- Needed: a float of at least 0.26 litre inside one side cover of a pool cleaner, to balance the drive motor on that side.
- Datum: depth from the cover's inner face, Y from its middle, Z from the pool floor.
- The face is flat up to a bowed crease, which lies at Z 98 in the middle, Z 81 at Y ±125 and Z 63 at Y ±183. Above it the face leans in by 4.5°.
- Inside edges of the cover at its face: Y ±186.4, Z 20.6, lower corners of radius 31.4. Above Z 52 the ends round in by the same radius, up to Y ±174, Z 77, and then slope up toward the top.
- Turning screw heads at Y ±158, Z 50 come within 13 mm of the face. Fixed heads, 8 mm across, come within 10.5 mm at Y ±64, Z 104.
- Props 12 mm across at Y ±112, Z 108 come within 2.5 mm of the face.
- Shelves 20 mm wide at Y ±60 rise to Z 26, and struts above them reach up to Z 43.6.
- It must stay on when the cover is taken off.
- Chlorinated water, 2 m deep. 20,000 a year.

A wide, shallow space calls for a sheet. I cut it from self-adhesive closed-cell polyethylene foam on a steel-rule die, which costs little and needs no mould. The adhesive holds it to the cover.

The turning screw heads set the thickness. They leave 13 mm, and 12 mm of foam keeps 1 mm clear. To reach the volume, the outline then has to fill most of the cover: 366 mm long, from Z 22 to 99. Its area of about 24,600 mm² gives 0.295 litre. Water 2 m deep adds 0.2 bar, which could shrink a very soft foam by a sixth, to about 0.25 litre. The grade ordered must therefore lose no more than 12% of its volume at that pressure, to keep 0.26 litre.

The lower corners have a 29 mm radius to follow the cover. Above Z 68 the ends slope in, and stay 1 mm inside the cover's round. Two notches, 26 mm wide and up to Z 49, pass the shelves with 3 mm at each side and the struts with 5 mm above. The top edge stays below the fixed screw heads and the props, and the foam is soft enough to follow the slight lean there.

The part in CadQuery (millimetres):

```python
"""Trim float. Closed-cell foam in the drive side's cover. With two more foam blocks elsewhere in it, the robot weighs about 3 N in water and lies level, so the jet holds it on a wall.
Drawn lying flat: x is the brief's Y, y is its Z, and the side at z = 12 sticks to the cover's inner face."""

import cadquery as cq

COVER_SCREW_Y = 60
TRIM_T, TRIM_Y, TRIM_TOP_Y, TRIM_Z, TRIM_KNEE_Z, TRIM_TOP_Z, TRIM_NOTCH = 12, 183, 125, 22, 68, 99, (13, 49)


def trim_outline():
    """The trim float's corners, each with its radius. Two notches clear the frame's struts."""
    near, far, deep = COVER_SCREW_Y - TRIM_NOTCH[0], COVER_SCREW_Y + TRIM_NOTCH[0], TRIM_NOTCH[1]
    half = [(near, TRIM_Z, 3), (near, deep, 4), (far, deep, 4), (far, TRIM_Z, 3), (TRIM_Y, TRIM_Z, 29), (TRIM_Y, TRIM_KNEE_Z, 12), (TRIM_TOP_Y, TRIM_TOP_Z, 12)]
    return half + [(-y, z, r) for y, z, r in half[::-1]]


# its upper corners bend 1.4 mm with the cover's lean; drawn flat
pad = cq.Workplane("XY").polyline([corner[:2] for corner in trim_outline()]).close().extrude(TRIM_T)
for y, z, r in trim_outline():
    pad = pad.edges(cq.selectors.NearestToPointSelector((y, z, TRIM_T / 2))).fillet(r)

result = pad
```
